- Carries the driven pulley of a belt axis and takes torque from a coupling.
- Datum: the pulley's middle, measured along the axis, coupling side positive.
- Pulley: -16 to 16 mm, bore 17 H7, keyway for a 5 mm key 16 mm long. An M4 set screw at its middle, opposite the keyway, grips the shaft.
- Two ball bearings, bore 15 mm, 9 mm wide, inner faces at -18 and 18. Each is kept from moving outward by its housing, so the shaft must stop it inward.
- Coupling hub, clamped on the shaft: 33 to 42.5 mm, bore 14 mm, keyway for a 5 mm key. Its elastic insert begins at 44.
- Other end: nothing beyond -30.
- Loads: belt pull up to 880 N at the middle; 4.5 N m from the coupling; 300 rpm, both ways.
- The pulley is slipped on inside its housing, from the end away from the coupling.
- 600 a year.

Everything on this shaft needs a stop, and I want no loose spacers. A 19 mm collar from 16 to 18 mm stops the pulley on one face and a bearing on the other. The pulley's set screw keeps it on the collar, and the coupling hub is held by its clamp. The far bearing stops where the 17 mm pulley seat ends, so the pulley still slides on from that side.

I turn it from C45, mill the key seats and grind the journals to 15.012 mm for a light press. Relief grooves of 14.6 mm let the wheel run out and the bearings seat fully.

The belt bends it with 880 × 45 / 4 = 9900 N mm. On the 14 mm left behind the pulley's key seat that is about 37 MPa. At the coupling's seat 11 mm is left, and 4.5 N m gives about 17 MPa.

The coupling key is 10 mm long with round ends, so 5 mm of it bears, 2 mm high: 64 MPa, without counting the hub's clamp.

The model, in FreeCAD:

```python
"""Drive shaft."""

import FreeCAD as App
import Part
from FreeCAD import Vector

SIDES = (1, -1)
LEAD_IN = 0.4
PULLEY_W = 32
SHAFT_D = 15
BEARING_X = 18  # inner face
RELIEF_D, RELIEF_W = 14.6, 1.1  # for the grinding wheel
SHAFT_END, DRIVE_SHAFT_END, PULLEY_BORE = 27.5, 43, 17
JOURNAL_GRIP, HUB_PLAY = 0.012, 0.02  # m5 under the bearings, g7 under pulley and coupling
COLLAR_D = 19
KEY_W = 5
KEY_L = 16
KEY_SEAT = 3
COUPLING_KEY_X, COUPLING_KEY_L = 36.5, 10
MOTOR_SHAFT_D = 14


def turned(*points):
    """Revolves (diameter, z) points about Z."""
    profile = [Vector(d / 2, 0, z) for d, z in points]
    face = Part.Face(Part.makePolygon(profile + profile[:1]))
    return face.revolve(Vector(0, 0, 0), Vector(0, 0, 1), 360)


def key_seat(shaft_d, z, length=KEY_L):
    """A key's outline on the floor of its seat, on the +X side of a shaft along Z."""
    x = shaft_d / 2 - KEY_SEAT
    r = KEY_W / 2
    low, high = z - length / 2 + r, z + length / 2 - r
    a, b = Vector(x, -r, low), Vector(x, r, low)
    c, d = Vector(x, r, high), Vector(x, -r, high)
    return Part.Face(Part.Wire([
        Part.Arc(a, Vector(x, 0, low - r), b).toShape(),
        Part.LineSegment(b, c).toShape(),
        Part.Arc(c, Vector(x, 0, high + r), d).toShape(),
        Part.LineSegment(d, a).toShape(),
    ]))


def shaft_half(shoulder_d, driven=False):
    """(diameter, z) from the bearing's shoulder out to the end."""
    steps = [(shoulder_d, BEARING_X), (SHAFT_D + JOURNAL_GRIP, SHAFT_END)] + driven * [(MOTOR_SHAFT_D - HUB_PLAY, DRIVE_SHAFT_END)]
    return [point for (d, z), (following, _) in zip(steps, steps[1:] + [(0, 0)])
            for point in ((d, z - LEAD_IN), (d - LEAD_IN, z), (following, z))]


driven = True

pulley_seat = PULLEY_BORE - HUB_PLAY
shaft = turned(*[(d, -z) for d, z in reversed(shaft_half(pulley_seat))], (pulley_seat, PULLEY_W / 2), (COLLAR_D, PULLEY_W / 2),
               *shaft_half(COLLAR_D, driven))
for s in SIDES:
    base = Vector(0, 0, min(s * BEARING_X, s * (BEARING_X + RELIEF_W)))
    groove = Part.makeCylinder(SHAFT_D, RELIEF_W, base).cut(Part.makeCylinder(RELIEF_D / 2, RELIEF_W, base))
    shaft = shaft.cut(groove)
shaft = shaft.cut(key_seat(PULLEY_BORE, 0).extrude(Vector(KEY_W, 0, 0)))
if driven:
    shaft = shaft.cut(key_seat(MOTOR_SHAFT_D, COUPLING_KEY_X, COUPLING_KEY_L).extrude(Vector(KEY_W, 0, 0)))

result = shaft.removeSplitter()
Part.show(result)
```
